Each folding arm of our toy quadcopter needs a piece that holds the motor, covers its wires and works the fold detent. Sizes in mm from the hinge axis, which is 24.2 above the floor.

- Motor: 7.0 diameter, 20 long, upright, 46.4 out, base 3.7 above the floor. It pulls up with 0.27 N and runs hot. Two 0.8 leads leave its base and must cross the hinge into the hull unharmed.
- Hinge: 1.5 steel screw between arm cheeks 8.0 apart.
- Arm: a shell below, with an inner radius of 49 about a point 36.5 out and 50 above the floor. It has guides 6.2 apart for the wire cover, which begin 4.2 out and end 0.2 above the axis, and a 3.4 square hole with a ledge 38.8 out, its underside 1.2 above the floor.
- Detent: a flat upright plunger face, 3.35 inboard of the hinge, pushes outward with 18 N plus 7.5 N/mm and can retreat 1.25. It is 7.7 wide and 5.9 high, centred on the hinge's height, and has a notch for the leads, 2.4 wide and 1.15 deep, in its top and bottom edges. The arm must stay put at 0° and at 90° against the thrust.

200,000 a year; assembled by hand.

Thrust turns the arm with 0.27 x 46.4 = 12.5 N mm. A lobe on the knuckle, 3.6 from the pin with a 0.8 radius, stands 45° to either side of centre at the two stops. Its lever is 2.55, so 18 N gives 46 N mm at both ends. Over centre it pushes the plunger back 1.05 of the 1.25 allowed.

The motor is pressed into a cup with four ribs. They grip at 6.8 only in the top 3 mm, where a 2.2 slit lets the cup spring; below that they are 7.0 and only guide. The bore between them is 8.4, so air passes the hot can. Two feet set its height.

The leads lie in a duct 5.8 wide, open below until the arm closes it. At the hinge they pass over a 3.5 sleeve that keeps them off the screw. A hook snaps 0.6 under the arm's ledge.

ABS, injection moulded: the cup and hook need its spring, and two slides form the knuckle's flanks.

The part in FreeCAD (millimetres):

```python
"""Motor holder. x runs outward from the craft's middle, with the hinge axis at x = 26.2; z = 0 is the floor."""

import math
import FreeCAD as App
import Part
from FreeCAD import Vector

WALL = 1.0
THIN = 0.95
DRAFT = 1.0
BALL_R = 50.0  # hull and arms are parts of one ball
RIM_Z = 30.0
HINGE_U, HINGE_Z = 26.2, 24.2
FOLD = 90
PIN_BORE_D = 1.6
KNUCKLE_R, SLEEVE_R = 2.7, 1.75  # the sleeve keeps the screw off the leads
LOBE_AT, LOBE_R = 3.6, 0.8
ARM_BALL, ARM_WALL = Vector(62.7, 0, BALL_R), 1.0
CHEEK_RIB_U = 30.4
CHEEK_RIB_Z = 24.4
LEDGE_U, LEDGE_Z = 65.0, 1.2
ROTOR_U = 72.6
CUP_TOP, CUP_R, CUP_TAPER, CUP_SLOT = 16.5, 5.65, 3.5, 2.2  # slit toward the hull, the cup grips like a spring
CUP_BORE = 8.4  # the rotor's wash passes down between the ribs and cools the can
CUP_RIB_Z = 9.5
CUP_GRIP_Z = 13.0  # the ribs grip above it, where the slit cup gives; below it they only guide the can
CRUSH, CUP_CREST = 0.2, 0.2  # crush ribs: tightness on the diameter, and width
DUCT_HALF = 2.9
DUCT_ROOF = [(31.7, 25.0), (32.9, 21.6), (34.6, 18.2), (37.6, 14.5), (42.0, 11.1), (46.5, 8.9), (52.0, 7.1), (57.0, 6.3), (62.0, 5.9), (69.0, 6.2)]
DUCT_BACK_U = 28.6
KNUCKLE_HALF, HOOD_R, HOOD_SWEEP, HOOD_EDGE_R = 3.85, 5.8, 56, 0.5
WIRE_SLOT_HALF = 1.2
KNUCKLE_POCKET = [(28.0, 22.6), (29.1, 22.6), (29.1, 25.8), (28.0, 25.8)]
HOOK_HOUSE_U, HOOK_HOUSE_Z = 63.0, 7.5
HOOK_HALF, HOOK_BARB, HOOK_PLAY, HOOK_TIP_Z = 0.9, 0.6, 0.15, 0.2
MOTOR_D = 7.0
MOTOR_Z = 3.7
SEAT_RIB, SEAT_FOOT = [(CUP_BORE / 2 - 0.05, CUP_TOP), (CUP_BORE / 2 - 0.3, MOTOR_Z)], 2.4  # inner edge of a rib, and of its foot
ORIGIN, X, Y, Z = Vector(0, 0, 0), Vector(1, 0, 0), Vector(0, 1, 0), Vector(0, 0, 1)


def tan(degrees):
    return math.tan(math.radians(degrees))


def polar(radius, degrees):
    return Vector(radius * math.cos(math.radians(degrees)), 0, radius * math.sin(math.radians(degrees)))


def about_hinge(radius, degrees):
    return Vector(HINGE_U, 0, HINGE_Z) + polar(radius, degrees)


def both_sides(half):
    """An outline from its half on the +y side."""
    return [*half, *((x, -y) for x, y in reversed(half) if y)]


def drafted(x0, x1, half, z0, z1, true_at, angle=DRAFT):
    """A strip along x drawn out from z0 to z1 and narrowing on the way; it has its own size at true_at."""
    low, high = min(z0, z1), max(z0, z1)
    slope = tan(angle) if z1 > z0 else -tan(angle)
    a, b = (true_at - low) * slope, (true_at - high) * slope
    wedge = Part.makeWedge(x0 - a, low, -half - a, -half - b, x0 - b,
                           x1 + a, high, half + a, half + b, x1 + b)
    return wedge.rotated(ORIGIN, X, 90)


def cup_cone(radius, top):
    """A cone round the rotor's axis up to top; it has its own radius at the top of the cup."""
    return Part.makeCone(radius + (CUP_TOP + 2) * tan(CUP_TAPER), radius + (CUP_TOP - top) * tan(CUP_TAPER),
                         top + 2, Vector(ROTOR_U, 0, -2))


def radius_arc(start, end, radius):
    """An arc that bulges to the left of the way from start to end, seen with x to the right and z up."""
    chord = end - start
    sagitta = radius - math.sqrt(radius ** 2 - (chord.Length / 2) ** 2)
    middle = (start + end) * 0.5 + Vector(-chord.z, 0, chord.x).normalize() * sagitta
    return Part.Arc(start, middle, end).toShape()


def slab(edges, half):
    """A profile in the xz plane drawn out to both sides."""
    face = Part.Face(Part.Wire(edges))
    return face.translated(Vector(0, -half, 0)).extrude(Vector(0, 2 * half, 0))


def crush_ribs(diameter, land, width, reach, z):
    """Four ribs round a bore, whose narrow crests grip what is pressed in."""
    crest = (diameter - CRUSH) / 2
    shoulder = crest + (width - land) / 2 / tan(30)
    points = [Vector(x, y, z) for x, y in both_sides([(crest, land / 2), (shoulder, width / 2), (reach, width / 2)])]
    rib = Part.Face(Part.makePolygon(points + points[:1])).extrude(Vector(0, 0, CUP_TOP))
    return [rib.rotated(ORIGIN, Z, angle).translated(Vector(ROTOR_U, 0, 0)) for angle in (45, 135, 225, 315)]


def duct(inset, half):
    """The duct from the side, down through the arm; with an inset, the way for the leads under its roof."""
    roof = [Vector(u, 0, z) for u, z in DUCT_ROOF]
    along = [(roof[min(k + 1, len(roof) - 1)] - roof[max(k - 1, 0)]).normalize() for k in range(len(roof))]
    roof = [point + Vector(way.z, 0, -way.x) * inset for point, way in zip(roof, along)]
    back = DUCT_BACK_U - 8 * bool(inset)
    spline = Part.BSplineCurve()
    spline.interpolate(roof)
    rest = Part.makePolygon([roof[-1], Vector(roof[-1].x + inset, 0, -1), Vector(back + 0.4, 0, -1),
                             Vector(back, 0, roof[0].z), roof[0]])
    return slab([spline.toShape()] + rest.Edges, half)


def cheek_outline(z):
    """The wall beside the wire slot at height z; its corner is rounder toward the top."""
    x = HINGE_U + KNUCKLE_R + 0.6 - 10 * tan(0.6)
    y = WIRE_SLOT_HALF + 10 * tan(0.6)
    r = (z + 2) * tan(0.6)
    d = r * math.sqrt(0.5)
    arc = Part.Arc(Vector(x, y - r, z), Vector(x + d, y - d, z), Vector(x + r, y, z)).toShape()
    rest = Part.makePolygon([Vector(x + r, y, z), Vector(x + r, 5, z), Vector(15, 5, z),
                             Vector(15, y - r, z), Vector(x, y - r, z)])
    return Part.Wire([arc] + rest.Edges)


def motor_seats():
    """Two ribs down the cup, with feet on which the motor stops as it is pressed in."""
    points = [(SEAT_FOOT, 0), (CUP_R + 2, 0), (CUP_R + 2, CUP_TOP), *SEAT_RIB, (SEAT_FOOT, MOTOR_Z)]
    points = [Vector(ROTOR_U - 2, y, z) for y, z in points]
    seat = Part.Face(Part.makePolygon(points + points[:1])).extrude(Vector(4, 0, 0))
    seats = seat.fuse(seat.mirror(ORIGIN, Y))
    return seats.common(drafted(ROTOR_U - WALL / 2, ROTOR_U + WALL / 2, CUP_R + 3, CUP_TOP, 0, MOTOR_Z, 0.6))


def cup_slot():
    return drafted(ROTOR_U - CUP_R - 1, ROTOR_U, CUP_SLOT / 2, CUP_TOP + 1, HOOK_HOUSE_Z, CUP_TOP)


def over_sleeve():
    """The leads' way above the sleeve, which opens upward."""
    return drafted(20, HINGE_U + SLEEVE_R, WIRE_SLOT_HALF, RIM_Z, HINGE_Z, HINGE_Z, 0.6)


def holder_room():
    """The hollow of the motor holder: wire slot, duct, hook house and cup."""
    top, half = CUP_TOP - WALL, DUCT_HALF - THIN
    cheek = Part.makeLoft([cheek_outline(8), cheek_outline(RIM_Z)], True, True)
    leads = duct(THIN, DUCT_HALF).common(drafted(20, ROTOR_U, half, -2, RIM_Z, 8, 0.6))
    leads = leads.cut([cheek, cheek.mirror(ORIGIN, Y)])

    nape, brow = about_hinge(HOOD_R - 1, HOOD_SWEEP), about_hinge(HOOD_R - 1.2, 5)
    rest = Part.makePolygon([brow, Vector(brow.x, 0, 21), Vector(21, 0, 21), Vector(21, 0, RIM_Z),
                             Vector(nape.x, 0, RIM_Z), nape])
    hood = slab(rest.Edges + [radius_arc(nape, brow, HOOD_R - 1)], DUCT_HALF)
    hood = hood.common(drafted(20, ROTOR_U, WIRE_SLOT_HALF, -2, RIM_Z, HINGE_Z, 0.6))

    hook_house = drafted(HOOK_HOUSE_U + THIN, ROTOR_U - 3, half, -2, HOOK_HOUSE_Z - THIN, 8, 0.6)

    cup = cup_cone(CUP_R - 1.0, top).fuse(Part.makeCylinder(CUP_BORE / 2, 3, Vector(ROTOR_U, 0, top - 1)))
    for z, diameter in ((CUP_RIB_Z, MOTOR_D + CRUSH), (CUP_GRIP_Z, MOTOR_D)):
        cup = cup.cut(crush_ribs(diameter, CUP_CREST, THIN, CUP_R + 1, z))
    cup = cup.cut(motor_seats())
    return leads.multiFuse([hood, hook_house, cup]).removeSplitter()


def hook_window():
    return drafted(LEDGE_U - 0.95, LEDGE_U + 0.1, HOOK_HALF, HOOK_HOUSE_Z + 1, LEDGE_Z - HOOK_PLAY - 0.03, LEDGE_Z, 0.6)


def make_knuckle():
    """Knuckle: hinge eye, detent lobe and hood"""
    nape, chin, crown = about_hinge(HOOD_R, HOOD_SWEEP), Vector(HINGE_U + HOOD_R - 0.05, 0, CHEEK_RIB_Z + 0.2), about_hinge(KNUCKLE_R - 0.1, 90)
    rest = Part.makePolygon([chin, Vector(CHEEK_RIB_U - 0.3, 0, chin.z), Vector(CHEEK_RIB_U - 0.4, 0, HINGE_Z - KNUCKLE_R + 0.4),
                             about_hinge(KNUCKLE_R - 0.1, -90), crown, Vector(nape.x - 0.05, 0, crown.z), nape])
    hood = slab([radius_arc(nape, chin, HOOD_R)] + rest.Edges, KNUCKLE_HALF)
    hood = hood.makeFillet(HOOD_EDGE_R, [e for e in hood.Edges if (e.CenterOfMass - nape).Length < 0.001])

    peak, spread = 180 - FOLD / 2, math.degrees(math.acos((KNUCKLE_R - LOBE_R) / LOBE_AT))
    tip = [about_hinge(LOBE_AT, peak) + polar(LOBE_R, peak + turn) for turn in (-spread, 0, spread)]
    eye = [about_hinge(KNUCKLE_R, peak + turn) for turn in (spread, 180, -spread)]
    lobe = slab([Part.Arc(*tip).toShape(), Part.LineSegment(tip[2], eye[0]).toShape(),
                 Part.Arc(*eye).toShape(), Part.LineSegment(eye[2], tip[0]).toShape()], KNUCKLE_HALF)
    return hood.fuse(lobe).removeSplitter()


def make_holder():
    holder = duct(0, DUCT_HALF + 1).common(drafted(20, ROTOR_U, DUCT_HALF, -2, RIM_Z, 8, 0.6))
    hook_house = drafted(HOOK_HOUSE_U, ROTOR_U - 3, DUCT_HALF, -2, HOOK_HOUSE_Z, 8, 0.6)
    cup = cup_cone(CUP_R, CUP_TOP)
    cup = cup.makeFillet(0.6, [e for e in cup.Edges if abs(e.CenterOfMass.z - CUP_TOP) < 0.001])
    holder = holder.multiFuse([hook_house, make_knuckle(), cup]).removeSplitter()

    holder = holder.cut(holder_room())
    holder = holder.cut([cup_slot(), over_sleeve()])
    ball = Part.makeSphere(BALL_R - ARM_WALL)
    ball.Placement = App.Placement(ARM_BALL, App.Rotation(X, 90))
    holder = holder.common(ball)
    holder = holder.cut(Part.makeCone(MOTOR_D / 2 - CRUSH, MOTOR_D / 2 + 0.3, 0.6, Vector(ROTOR_U, 0, CUP_TOP - 0.6)))

    sleeve_half, bore_half = WIRE_SLOT_HALF + 0.5, KNUCKLE_HALF + 1
    holder = holder.fuse(Part.makeCylinder(SLEEVE_R, 2 * sleeve_half, Vector(HINGE_U, -sleeve_half, HINGE_Z), Y)).removeSplitter()
    holder = holder.cut(Part.makeCylinder(PIN_BORE_D / 2, 2 * bore_half, Vector(HINGE_U, -bore_half, HINGE_Z), Y))

    (x0, z0), (x1, z1) = KNUCKLE_POCKET[0], KNUCKLE_POCKET[2]
    floor = DUCT_HALF - 0.4
    inset = (KNUCKLE_HALF - floor) * tan(DRAFT)
    pocket = Part.makeWedge(x0 + inset, floor, z0 + inset, z0, x0,
                            x1 - inset, KNUCKLE_HALF, z1 - inset, z1, x1)
    holder = holder.cut([pocket, pocket.mirror(ORIGIN, Y)])

    # Hook that snaps under the ledge in the arm's square hole
    face, barb = LEDGE_U + 0.1, LEDGE_Z - HOOK_PLAY
    points = [(face, HOOK_HOUSE_Z - 0.5), (face, barb), (LEDGE_U - HOOK_BARB, barb), (LEDGE_U - HOOK_BARB, barb - 0.15), (face + 0.1, HOOK_TIP_Z), (face + THIN, HOOK_TIP_Z), (face + THIN + 0.1, HOOK_HOUSE_Z - 0.5)]
    points = [Vector(x, 0, z) for x, z in points]
    hook = slab(Part.makePolygon(points + points[:1]).Edges, HOOK_HALF + 1)
    hook = hook.common(drafted(LEDGE_U - 2, LEDGE_U + 2, HOOK_HALF - 0.1, HOOK_HOUSE_Z, 0, 0, 0.6))
    holder = holder.fuse(hook).removeSplitter()
    return holder.cut(hook_window()).removeSplitter()


result = make_holder()
Part.show(result)
```
